One piece must turn a piston's stroke into the opposite movement of two gripper jaws, pushing them open and pulling them shut. All sizes in mm, Z from the mounting face, piston closed.

- Ratio: 9.5 of piston travel along +Z moves each jaw 8 outward.
- Jaw slots: slanted, 11.7 wide and 4.04 deep, outer wall through X ±11, Z 55. Their lips are 3 thick and 7.2 apart. Jaw undersides at Z 47.2.
- Room: a well 42 x 14 with its floor at Z 43.5; a cover at Z 64.8.
- Guide: a 10 bush from Z 29.5 to 39.5, with an O-ring above it that the piece is pushed through at assembly.
- Piston socket: 10 round with flats 8 apart, 4 deep, floor at Z 15.8. An M5 screw comes up through it to Z 25.3. The piston must not turn.
- Closing force: up to 816 N when closed and 908 N when open, all of it on one jaw if that jaw stalls.
- Quantity: 1,500 a year.

Eight millimetres from 9.5 fixes the wings at 40° from Z. Their faces slide under load, so I use 16MnCr5, milled, case hardened and ground on wings, stem and flats.

The wings are 4 mm thick and 11.4 mm wide on a 6 mm web, which leaves a 2.7 mm overhang on each side to hook behind the jaw's lips. If one jaw stalls closed, its wing sees 816 / 0.72 = 1,130 N, and the overhangs bend at about 30 MPa. The groove behind each wing is 3.3 mm wide and clears the lip by 0.3 mm.

The head spans 38 mm and stops at Z 55, so at full stroke it passes 0.3 mm below the cover.

The stem is 9.97 mm across. Two flats, 7.98 mm apart, clock the piston; 30° ramps at their ends keep the O-ring from catching. An M5 thread 11.5 mm deep takes 9.5 mm of screw.

CAD program (CadQuery, mm):

```python
"""Wedge hook."""

from math import cos, radians, sin, tan
import cadquery as cq


class Bore:
    """A drilled hole: its full diameter's depth, a thread, a 90 degree mouth."""

    def __init__(self, d, depth, tap, tap_depth, mouth):
        self.d = d
        self.depth = depth
        self.tap = tap
        self.tap_depth = tap_depth
        self.mouth = mouth


DRILL_POINT = 140
LEAD_IN = 0.3
WEDGE_ANGLE = 40
WEDGE_RATIO = tan(radians(WEDGE_ANGLE))
WEDGE_W, WEB_W = 11.4, 6
WEDGE_BOTTOM_Z, WEDGE_TOP_Z = 44, 55
WING_TOP_X, WING_TIP_X = 11, 19
WING_T, WING_EDGE, HOOK_GAP, HOOK_R, HOOK_EDGE = 4, 0.5, 3.3, 0.5, 0.3
STEM_D, STEM_PLAY, STEM_ROOT_R = 10, 0.03, 0.5
STEM_HOLE = Bore(4.2, 13.5, tap=5, tap_depth=11.5, mouth=5.4)
FLATS_AF, FLATS_PLAY, FLATS_L, FLATS_RAMP = 8, 0.02, 4.3, 30  # they clock the piston; their ramps spare the stem seal
FLOOR_Z = 4
HUB_Z = 15.8
SOCKET_L = 4
STEM_END_Z = FLOOR_Z + HUB_Z - SOCKET_L


def drill(part, z, hole):
    """The hole feature: cuts the part on its axis, upwards from z."""
    r, tap_r, mouth_r = hole.d / 2, hole.tap / 2, hole.mouth / 2
    profile = [
        (0, 0),
        (mouth_r, 0),
        (tap_r, mouth_r - tap_r),
        (tap_r, hole.tap_depth),
        (r, hole.tap_depth),
        (r, hole.depth),
        (0, hole.depth + r / tan(radians(DRILL_POINT / 2))),
    ]
    return part.cut(
        cq.Workplane("XZ", origin=(0, 0, z)).polyline(profile).close().revolve(360, (0, 0), (0, 1))
    )


def wing_plane(side=1):
    """The outer face of a wing: X runs down the slope, Z out into the jaw."""
    a = radians(WEDGE_ANGLE)
    return cq.Plane(
        origin=(side * WING_TOP_X, 0, WEDGE_TOP_Z),
        xDir=(side * sin(a), 0, -cos(a)),
        normal=(side * cos(a), 0, sin(a)),
    )


def wedge_outline():
    """(x, z) corners of the wedge's head."""
    tip_z = WEDGE_TOP_Z - (WING_TIP_X - WING_TOP_X) / WEDGE_RATIO
    right = [(WING_TIP_X, WEDGE_BOTTOM_Z), (WING_TIP_X, tip_z), (WING_TOP_X, WEDGE_TOP_Z)]
    return right + [(-x, z) for x, z in reversed(right)]


wedge = (
    cq.Workplane("XZ")
    .workplane(offset=-WEDGE_W / 2)
    .polyline(wedge_outline())
    .close()
    .extrude(WEDGE_W)
)
for side in (-1, 1):
    wedge = wedge.edges(cq.selectors.ParallelDirSelector(wing_plane(side).xDir)).chamfer(WING_EDGE)

# Grooves for the jaws' lips, behind each wing
groove = cq.Sketch().rect(HOOK_GAP, WEDGE_W - WEB_W).vertices().fillet(HOOK_R)
groove_x = -WING_T - HOOK_GAP / 2
for side in (-1, 1):
    wing = wing_plane(side)
    wedge = wedge.cut(
        cq.Workplane(cq.Plane(wing.origin, wing.zDir, wing.xDir))
        .workplane(offset=-WING_TIP_X)
        .pushPoints([(groove_x, -WEDGE_W / 2), (groove_x, WEDGE_W / 2)])
        .placeSketch(groove)
        .extrude(2 * WING_TIP_X)
    )
    wedge = (
        wedge.edges()
        .filter(
            lambda e: abs(wing.toLocalCoords(e.Center()).z + WING_T) < 1e-4
            and abs(abs(e.Center().y) - WEDGE_W / 2) < 1e-4
        )
        .chamfer(HOOK_EDGE)
    )

wedge = wedge.union(
    cq.Workplane("XY", origin=(0, 0, STEM_END_Z))
    .circle((STEM_D - STEM_PLAY) / 2)
    .extrude(WEDGE_BOTTOM_Z - STEM_END_Z)
)
wedge = wedge.edges("%CIRCLE").edges(">Z").fillet(STEM_ROOT_R)
wedge = wedge.faces("<Z").edges().chamfer(2 * LEAD_IN)
wedge = drill(wedge, STEM_END_Z, STEM_HOLE)

# Two flats for the piston, parallel to the head's flanks
flat, ramp_z = (FLATS_AF - FLATS_PLAY) / 2, STEM_END_Z + FLATS_L
flat_cut = (
    cq.Workplane("YZ")
    .workplane(offset=-STEM_D)
    .polyline([
        (flat, STEM_END_Z),
        (STEM_D / 2, STEM_END_Z),
        (STEM_D / 2, ramp_z + (STEM_D / 2 - flat) / tan(radians(FLATS_RAMP))),
        (flat, ramp_z),
    ])
    .close()
    .extrude(2 * STEM_D)
)
wedge = wedge.cut(flat_cut).cut(flat_cut.mirror("XZ"))

result = wedge
```
